An indoor robot of 45 kg drives over polished stone, short carpet and 5 mm sills. Design the tyre for its driven wheels.

- Rim: aluminium, plain cylinder, 96 mm in diameter and 36 mm wide.
- Wheel speed: 80 rpm, at which the robot must reach at least 0.5 m/s.
- Room: over the rim's width, nothing within 75 mm of the wheel's axis; the wheel's arm stands 3 mm from the rim's inner end.
- Load: 120 N in running, 370 N at worst; 8 N m peak torque.
- It must not creep on the rim or leave black marks on the floor.
- Indoor air, cleaning water, daily use.
- Yearly need: 200.

Speed sets the diameter: 0.5 m/s at 80 rpm needs at least 119.4 mm. I take 125 mm, which gives 0.52 m/s and stays inside the 75 mm radius. That leaves 14.5 mm of rubber on the rim, enough to soften a sill.

The tread is as wide as the rim, 36 mm, with its edges rounded by 4 mm, so 28 mm run flat on the floor.

A stretched-on ring could creep, so the tyre is pressed and cured directly on the rim. The rim is first blasted, degreased and coated with a bonding agent for EPDM, as the rubber doesn't stick to aluminium by itself. At 8 N m the bond carries 8/0.048 = 167 N over 10,860 mm2, or 0.015 MPa. The plain rim needs no grooves.

The rubber is a pale EPDM: without carbon black it leaves no black marks, and water doesn't harm it. A two-part mould is simple enough for 200 a year, as the tyre is a plain ring without tread pattern.

CAD program (build123d, mm):

```python
"""Tyre. z runs outward along the wheel's axis, and the rim's inner end is at z = 25."""

from build123d import *

CUT = Mode.SUBTRACT
WHEEL_D, HUB_D, TREAD = 125, 96, 36
HUB_Z = 25


class Round(BasePartObject):
    """A cylinder, or a cone that ends at end_d, between two heights."""

    def __init__(self, d, z0, z1, end_d=None, mode=Mode.ADD):
        base = Plane((0, 0, z0))
        super().__init__(Solid.make_cone(d / 2, end_d / 2, z1 - z0, base) if end_d else Solid.make_cylinder(d / 2, z1 - z0, base), mode=mode)


with BuildPart() as tyre:
    Round(WHEEL_D, HUB_Z, HUB_Z + TREAD)
    fillet(tyre.edges().filter_by(GeomType.CIRCLE), 4)
    Round(HUB_D, HUB_Z, HUB_Z + TREAD, mode=CUT)

result = tyre.part
```
